- Needed: the upper half of a small aircraft's battery pack, 200,000 a year. It carries the cell, guides the pack into its bay and must make wrong insertion impossible.
- Origin: middle of the pack's rear face; Y toward the nose, Z up, in mm.
- Lower half: 26 x 47 outside, joint at Z 0. Six guide tongues, 1.1 thick, rise 1.3 above the joint just inside 1.2 walls.
- Bay: begins at Y 9, 26.4 wide, roof at Z 6.45. A key fills its upper left corner, 1.6 x 1.6, and a rib further in follows the same line.
- Cell: 20 x 8 x 32, from Y 9, top at Z 4.75, held by foam tape 0.4 thick.
- Socket: 6.4 wide, 4 high, centred at X 4.5, Z 0, its face flush with the nose.
- A release tongue in the lower half, pressed by the thumb, needs a stop at Z 0 between Y 7 and 8.
- The finger pulls on the tail's top, against the plug's drag.

The bay's key tells me how to make the pack one-way. I cut a rebate, 1.6 mm wide and deep, along the upper left edge from the nose back to Y 8. Turned over, or tail first, the pack shows the key a solid corner and stops at the mouth. The wall steps inward behind the rebate, so the case stays closed.

The top is 1.1 mm thick, which with 0.4 mm of tape puts the cell's top at Z 4.75. The side walls are 1.2 mm and meet the lower half's rim squarely for an ultrasonic weld. ABS welds well to itself and is injection moulded here without side cores.

A cross wall 1 mm thick and 10 wide stands just behind the cell. It ends at the joint, where the release tongue's lug meets it.

Three ribs, 14 mm long and 0.35 high, lie across the tail for the finger. They stay outside the bay, so they cost no clearance. A window in the nose wall frames the socket's upper half.

The part in CadQuery (millimetres):

```python
"""Pack lid."""

import math
import cadquery as cq

CASE_WALL = 1.2  # the lid's side walls
RIB = 1.0
DRAFT = 0.6  # degrees
PACK_W, PACK_H, PACK_L, PACK_EDGE = 26, 12.5, 47, 0.8
LID_T = 1.1  # the lid's top
SIDE_GROOVE_Y, SIDE_GROOVE = 7.3, (2.4, 0.15)  # wide, deep
GRIP_RIBS, GRIP_RIB = (1.8, 3.8, 5.8), (14, 0.35)  # on top of the tail: long, high
KEY, KEY_Y = 1.6, 8  # a rebate along the upper left edge takes the bay's key
CELL_Y = 9
PLUG_X = 4.5
PLUG_W = 6.4
SOCKET_H = 4


def slope(height, draft=DRAFT):
    return abs(height) * math.tan(math.radians(draft))


def both(x, y):
    return (x, y), (-x, y)


def slab(xs, ys, root, tip, corner=0, draft=DRAFT):
    """A block along Z: it spans xs and ys at its tip, with round corners, and is larger at its root by the draft."""
    sections = []
    for z, more in ((root, slope(root - tip, draft)), (tip, 0)):
        section = cq.Sketch().rect(abs(xs[1] - xs[0]) + 2 * more, abs(ys[1] - ys[0]) + 2 * more)
        if corner:
            section = section.vertices().fillet(corner + more).reset()
        sections.append(section.moved(cq.Location(cq.Vector(sum(xs) / 2, sum(ys) / 2, z))))
    return cq.Workplane("XY").placeSketch(*sections).loft(ruled=True)


def span(width, middle=0):
    return middle - width / 2, middle + width / 2


def pack_body(wall=0.0, floor=0.0):
    """The upper half of the pack's case; with wall and floor, the room inside."""
    inset = wall + 0.07
    half = (
        slab(span(PACK_W - 2 * inset), (inset, PACK_L - inset), 0, PACK_H / 2 - floor, corner=PACK_EDGE + 0.2 - wall / 2)
        .edges(">Z")
        .fillet(PACK_EDGE - wall / 2)
    )
    if not wall:
        for x, y in both(PACK_W / 2, SIDE_GROOVE_Y):
            half = half.cut(slab(span(2 * SIDE_GROOVE[1], x), span(SIDE_GROOVE[0], y), PACK_H / 2, 1.4))
    return half


def socket_window():
    return slab(span(PLUG_W + 0.1, PLUG_X), (PACK_L - 2, PACK_L + 0.3), 0, SOCKET_H / 2 + 0.05)


def key_rebate(wall=0.0):
    """What the bay's key takes from the lid's upper left edge; with wall, the step behind it."""
    xs, ys, end = (-PACK_W, KEY + wall - PACK_W / 2), (KEY_Y - wall, PACK_L + 1), PACK_H / 2 - KEY - wall
    return slab(xs, ys, PACK_H / 2 + 0.5, end)


def pack_lid_outside():
    top = PACK_H / 2
    lid = pack_body().cut(key_rebate())
    for y in GRIP_RIBS:
        lid = lid.union(slab(span(GRIP_RIB[0]), span(0.6, y), top, top + GRIP_RIB[1], draft=30))
    return lid


def pack_lid_room():
    return (
        pack_body(CASE_WALL, LID_T)
        .union(socket_window())
        .cut(key_rebate(LID_T))
        .cut(slab(span(10), span(RIB, CELL_Y - RIB - 0.2), PACK_H / 2, 0))  # cross wall behind the cell
    )


result = pack_lid_outside().cut(pack_lid_room())
```
